- The middle gear between a small motor and the corner brush of a robot vacuum.
- Heights are from the gearbox floor. A fixed 2 mm steel pin carries it between faces at z 0.8 and z 8.6.
- Input: brass pinion, module 0.5, 12 teeth, shift +0.35, z 0.6 to 5.6, 18 mm from the pin.
- Output: acetal gear, module 0.5, 60 teeth, shift −0.35, z 5 to 8.4, 17.5 mm from the pin. Its 3.7 mm shaft continues below it and must be cleared.
- The brush can jam at 0.1 N m, which is 0.017 N m at this gear. Normal speed is 1,020 rpm.
- Greased for life in a closed case; two a robot, 200,000 a year.

With both centre distances given, the wheel has 2 × 18/0.5 − 12 = 60 teeth and the pinion 2 × 17.5/0.5 − 60 = 10.

PA6 suits it because the output gear is acetal, and unlike plastics wear each other less than a matched pair. It is moulded in one piece, through three pin gates evenly spaced on the web. They fill the rim evenly, which keeps it round, and their scars lie in the 1.2 mm deep recess, clear of the teeth.

Ten teeth are few. A shift of +0.35 removes most of the undercut and leaves 1 mm of material between tooth root and bore. A jam puts 0.0167/0.0025 = 6.7 N on a tooth, about 13 MPa over the 3.4 mm mesh with a form factor of 0.3.

The wheel is 3 mm wide, cored to a 1.8 mm web. Its 15.3 mm tip radius passes the output shaft with 0.3 mm to spare. The ends have 0.2 mm of play each.

The model, in build123d:

```python
"""Side gear."""

from math import acos, cos, degrees, pi, radians, sin, tan
from build123d import *

CUT = Mode.SUBTRACT
DRAFT = 0.6
BACKLASH = 0.06
SIDE_WHEEL, SIDE_PINION = (0.5, 60, -0.35), (0.5, 10, 0.35)
PIN_D = 2
SIDE_DEPTH = 9.4


def polar(r, angle):
    return r * cos(radians(angle)), r * sin(radians(angle))


def outline(points, r=0):
    """A face through (x, y) corners; (mid x, mid y, x, y) is reached by an arc."""
    edges = []
    for a, b in zip(points, points[1:] + points[:1]):
        edges.append(Edge.make_three_point_arc(a[-2:], b[:2], b[2:]) if len(b) == 4 else Edge.make_line(a[-2:], b))
    face = Face(Wire(edges))
    return face.fillet_2d(r, face.vertices()) if r else face


def paired(solid, both):
    return Compound([solid, solid.mirror(Plane.XZ)]) if both else solid


def along(axis, *levels):
    """The sketch plane and levels of a feature that runs along X (y, z), Y (x, z) or Z (x, y)."""
    return {"X": Plane.YZ, "Y": Plane.XZ, "Z": Plane.XY}[axis], *(-v if axis == "Y" else v for v in levels)


def prism(face, start, end, draft=DRAFT, axis="Z"):
    plane, start, end = along(axis, start, end)
    solid = Solid.extrude(face.translate((0, 0, start)), (0, 0, end - start))
    if draft:
        sides = [f for f in solid.faces() if abs(f.normal_at().Z) < 0.5]
        solid = solid.draft(sides, Plane((0, 0, start), z_dir=(0, 0, end - start)), draft)
    return plane.location * solid


def revolved(profile, arc=None):
    face = outline(profile).rotate(Axis.X, 90)
    return Solid.revolve(face.rotate(Axis.Z, arc[0]), arc[1] - arc[0], Axis.Z) if arc else Solid.revolve(face, 360, Axis.Z)


class Pad(BasePartObject):
    """An outline extruded from start to end, narrowing by the draft. both: on the left and on the right."""

    def __init__(self, face, start, end, mode=Mode.ADD, draft=DRAFT, axis="Z", both=False):
        super().__init__(paired(prism(face, start, end, draft, axis), both), mode=mode)


class Boss(BasePartObject):
    """A round boss or cored hole of diameter d at start, narrowing toward end."""

    def __init__(self, d, start, end, mode=Mode.ADD, draft=DRAFT, axis="Z", at=(0, 0), both=False):
        plane, start, end = along(axis, start, end)
        seat = Plane(plane.from_local_coords((*at, start)), z_dir=plane.z_dir * (end - start))
        height = abs(end - start)
        solid = Solid.make_cone(d / 2, d / 2 - height * tan(radians(draft)), height, seat) if draft else Solid.make_cylinder(d / 2, height, seat)
        super().__init__(paired(solid, both), mode=mode)


class Rod(Boss):
    """A true cylinder: a journal, a seat or a short hole."""

    def __init__(self, d, start, end, mode=Mode.ADD, **where):
        super().__init__(d, start, end, mode, draft=0, **where)


class Block(Pad):
    """An extrusion without draft."""

    def __init__(self, face, start, end, mode=Mode.ADD, **where):
        super().__init__(face, start, end, mode, draft=0, **where)


class Turned(BasePartObject):
    """A profile of (r, z) revolved about Z, all round or over an arc."""

    def __init__(self, profile, mode=Mode.ADD, arc=None):
        super().__init__(revolved(profile, arc), mode=mode)


def teeth(gear, gap_first=False):
    """An involute wheel's outline, with a tooth on +x, or a gap."""
    m, z, shift = gear
    pitch, alpha = m * z / 2, radians(20)
    base, tip, root = pitch * cos(alpha), pitch + m * (1 + shift), pitch - m * (1.25 - shift)
    low = max(base, root)

    def half(r):
        a = acos(base / r)
        return degrees((m * (pi / 2 + 2 * shift * tan(alpha)) - BACKLASH) / (2 * pitch) + tan(alpha) - alpha - tan(a) + a)

    middle, points = (low + tip) / 2, []
    for k in range(z):
        a = 360 / z * (k + gap_first / 2)
        rising = [polar(low, a - half(low)), (*polar(middle, a - half(middle)), *polar(tip, a - half(tip)))]
        falling = [polar(tip, a + half(tip)), (*polar(middle, a + half(middle)), *polar(low, a + half(low)))]
        points += [polar(root, a - half(low)), *rising, *falling, polar(root, a + half(low))] if low > root + 0.05 else rising + falling
    return outline(points)


def add_wheel(gear, z0, z1, hub, web=None, gap_toward_motor=True):
    """A toothed rim, cored on one side down to the web at that level."""
    Block(teeth(gear, gap_first=(gear[1] % 2 == 0) == gap_toward_motor), z0, z1)
    if web:
        rim = gear[0] * (gear[1] / 2 - 1.25 + gear[2]) - 1.6
        Turned([(hub, web[0]), (rim, web[0]), (rim - 0.1, web[1]), (hub + 0.1, web[1])], CUT)


with BuildPart() as gear:
    add_wheel(SIDE_WHEEL, 1, 4, 2.6, (1, 2.2))
    Block(teeth(SIDE_PINION), 4, SIDE_DEPTH - 1)
    Rod(PIN_D + 0.12, 0, SIDE_DEPTH, CUT)

result = gear.part
```
